We need the rear half of the cover round a robot's neck. The neck turns in a collar below, and the head tilts round its top. Annual need: 1,000.

Datum: where the upright pan axis crosses the level tilt axis. Right and left are as seen from in front.
- **Collar:** bore 93 mm, edge about 80 to 90 mm below; the cover should dip in against dust. Steel tabs under it end 130 mm below.
- **Head:** its opening, 95 mm wide, swings round the tilt axis over the top of the neck.
- **Inside:** metalwork up to 40 mm from the pan axis.
- **Through the cover:** 16 mm pivots on the tilt axis, an 8 mm rod 22 mm above it, and cables at the top.
- **Fixing:** steel tabs 34 mm either side, with 4 mm holes 46 and 80 mm below. Their rear faces are 5 mm behind the pan axis on the right and 3 mm ahead of it on the left.
- **Front half:** meets this one at the pan axis. It has a 3 mm lip at the sides and screw bosses on the tabs.

Hands brush against it; it bears no other load.

Two motions set the outside: a cylinder about the pan axis turns freely in the collar, and a ball about the tilt axis lets the head swing past. Both have a radius of 45 mm. That leaves 1.5 mm to the collar, and 2.5 mm to the metalwork inside a 2.5 mm wall.

It is moulded in ABS and drawn backward; a half cylinder leaves its mould by itself. The lower edge ends 128 mm below the tilt axis, inside the collar and 2 mm above the steel tabs.

The openings for pivots, rod and cables are cut by the seam, so each half holds half of them and can close round parts already in place.

Four deep wells bring the screw heads close to the tabs. The screws pass the tabs into the front half, so one set clamps both covers. The left wells reach 3 mm past the seam, because the tab there stands ahead of it. Along the sides the wall is thinned to 1.1 mm to cover the front half's lip.

The model, in build123d:

```python
"""Neck back, in the robot's frame: the brief's datum lies at (0, 30, 700); x runs to the right as seen from in front, y backward and z up."""

import math
from build123d import *

PAN_Y = 30
TILT_Z = 700
WALL = 2.5
SEAM = 0.4
LAP = 3
REBATE_IN = 1.1
NECK_R = 45
NECK_LOW = 572
NECK_WELL = 7.2
SHEET = 2
ROD_D = 8
ROD_R = 22
COVER_TAB_Y = 5
COVER_SCREW_X = 34
COVER_SCREW_Z = (620, 654)
PIVOT_SHOULDER = 16
X, Y, Z = Vector(1, 0, 0), Vector(0, 1, 0), Vector(0, 0, 1)
CUT, CLIP = Mode.SUBTRACT, Mode.INTERSECT
FAR = 400  # beyond the cover to every side; twice this is above its top
SIDES = (-1, 1)


def tan(degrees):
    return math.tan(math.radians(degrees))


def block(xs, ys, zs):
    low, high = (Vector(pick(xs), pick(ys), pick(zs)) for pick in (min, max))
    return Solid.make_box(*(high - low), Plane(low))


def peg(at, way, length, d, draft=0.0):
    """A round of diameter d at its start that widens by its draft along its way."""
    plane = Plane(at, z_dir=way)
    return Solid.make_cone(d / 2, d / 2 + length * tan(draft), length, plane) if draft else Solid.make_cylinder(d / 2, length, plane)


def holes(points, way, d, depth=SHEET):
    return [peg(point, way, depth, d) for point in points]


def rebate(skin, within):
    """The room for the next cover's lip."""
    return (skin(REBATE_IN) & within).solids()


def screw_wells(places, way, length, d, wall=0.0):
    """Recesses for screw heads, from the face that each screw bears on; with wall, the plastic round them."""
    return [peg(Vector(at) + way * (WALL - wall), way, length, d + 2 * wall * 0.8, 1) for at in places]


def capsule(wall=0.0):
    r = NECK_R - wall
    with BuildPart() as body:
        with BuildSketch(Plane((0, PAN_Y, 0), x_dir=X, z_dir=-Y)):
            with BuildLine():
                Polyline((0, TILT_Z + r), (0, NECK_LOW - 8 * wall), (r, NECK_LOW - 8 * wall), (r, TILT_Z))
                RadiusArc((r, TILT_Z), (0, TILT_Z + r), -r)
            make_face()
        revolve(axis=Axis((0, PAN_Y, 0), Z))
    return body.part


def cover_seats(shift):
    """Where the neck covers' screws meet the steel tabs; shift: from a tab's middle."""
    return [(side * COVER_SCREW_X, PAN_Y + side * (COVER_TAB_Y - SHEET / 2) + shift, z) for side in SIDES for z in COVER_SCREW_Z]


def neck_openings():
    """For the two pivots and the stop rod, and on top for the cables."""
    return [peg((-60, PAN_Y, TILT_Z), X, 120, PIVOT_SHOULDER + 2), peg((-60, PAN_Y, TILT_Z + ROD_R), X, 120, ROD_D + 1), peg((0, PAN_Y, TILT_Z), Z, 60, 22)]


def neck_lap(grow=0.0):
    """Where the front laps into the back: up both sides, below the pivots."""
    return block((-FAR, FAR), (0, PAN_Y + LAP + grow), (NECK_LOW + 15 - grow, TILT_Z - PIVOT_SHOULDER + grow))


seats = cover_seats(SHEET / 2)
with BuildPart() as wells:
    add(screw_wells(seats, Y, 45, NECK_WELL, WALL))
    add(capsule(WALL / 2), mode=CLIP)
with BuildPart() as cover:
    add(capsule())
    add([capsule(WALL), block((-FAR, FAR), (-FAR, PAN_Y + SEAM / 2), (0, 2 * FAR)), *neck_openings(), *rebate(capsule, neck_lap(SEAM))], mode=CUT)
    add(wells.part)
    add([*screw_wells(seats, Y, 45, NECK_WELL), *holes(seats, Y, 4, WALL)], mode=CUT)

result = cover.part
```
